Between a hand knob and the toothed disc of a tilt joint sits a part that first squeezes four stacked disc springs and then clamps the disc. Counting from the disc's outer face, the springs (25 mm outside, 12.2 mm bore, 0.7 mm thick) lie in a well 25.4 mm wide and 3.5 mm deep with a 0.2 mm chamfer round its mouth, and a fixed pivot pin ends 1.8 mm below the face. An M8 stud passes through everything, and the knob bears on a 14 mm circle with up to 2 kN. Backing the knob off by 1.4 mm lets the top spring rise out of the well, yet it must stay centred. Yearly need: 1,000, in view and wiped often.

The part has to bridge the spring well, so it is a stiff washer: 28 mm across and 3 mm thick. Outside the well's edge, a ring about 1 mm wide is left to bear on the disc. That is some 93 mm², so 2 kN presses with 22 MPa.

The top spring loses its well when the knob is freed. A 12 mm spigot under the washer enters the spring's 12.2 mm bore and takes over the centring. Freed, each spring is (3.5 + 1.4) / 4 = 1.2 mm high, and the spigot's 1.3 mm covers that. It cannot be much longer: with the knob tight it ends 0.5 mm short of the pivot pin.

The bore is 8.2 mm for the M8 stud, and a 1 mm chamfer breaks the visible edge. Free-cutting 303 stainless suits a small part turned complete from bar, and blackening matches it to the knob.

The model, in build123d:

```python
"""Knob washer. It squeezes the detent springs into their well, and then clamps the disc."""

from math import acos, hypot, sin, tan
from build123d import *

def corners(points, closed=True):
    """Expands corners (x, y), (x, y, chamfer) and (x, y, 0, radius) into (point, centre of the arc that ends there or None)."""
    out = []
    for k, (x, y, *edge) in enumerate(points):
        here = Vector(x, y)
        if not any(edge) or not closed and k in (0, len(points) - 1):
            out.append(((x, y), None))
            continue
        a, b = ((Vector(*p[:2]) - here).normalized() for p in (points[k - 1], points[(k + 1) % len(points)]))
        half = acos(a.dot(b)) / 2
        run = edge[0] or edge[1] / tan(half)
        centre = None if edge[0] else tuple(here + (a + b).normalized() * (edge[1] / sin(half)))[:2]
        out += [(tuple(here + a * run)[:2], None), (tuple(here + b * run)[:2], centre)]
    return out


def outline(points, plane=Plane.XY):
    """A sketch through corners."""
    path = corners(points)
    with BuildSketch(plane) as sketch:
        with BuildLine():
            for (a, _), (b, centre) in zip(path[-1:] + path, path):
                if centre:
                    a, b, centre = Vector(a), Vector(b), Vector(centre)
                    ThreePointArc(a, centre + (a + b - centre * 2).normalized() * (a - centre).length, b)
                elif hypot(a[0] - b[0], a[1] - b[1]) > 1e-6:
                    Line(a, b)
        make_face()
    return sketch.sketch


def by_radius(profile):
    return [(d / 2, *rest) for d, *rest in profile]


def turned(profile):
    """Revolves a half section of corners (diameter, z, ...) about Z."""
    revolve(outline(by_radius(profile), Plane.XZ), Axis.Z)


KNOB_WASHER_D, KNOB_WASHER_T = 28, 3
KNOB_WASHER_BORE, KNOB_SPIGOT_D, KNOB_SPIGOT_L = 8.2, 12, 1.3
KNOB_WASHER = [(KNOB_WASHER_BORE, -KNOB_SPIGOT_L), (KNOB_SPIGOT_D, -KNOB_SPIGOT_L), (KNOB_SPIGOT_D, 0), (KNOB_WASHER_D, 0), (KNOB_WASHER_D, KNOB_WASHER_T, 1), (KNOB_WASHER_BORE, KNOB_WASHER_T)]

with BuildPart() as p:
    turned(KNOB_WASHER)

result = p.part
```
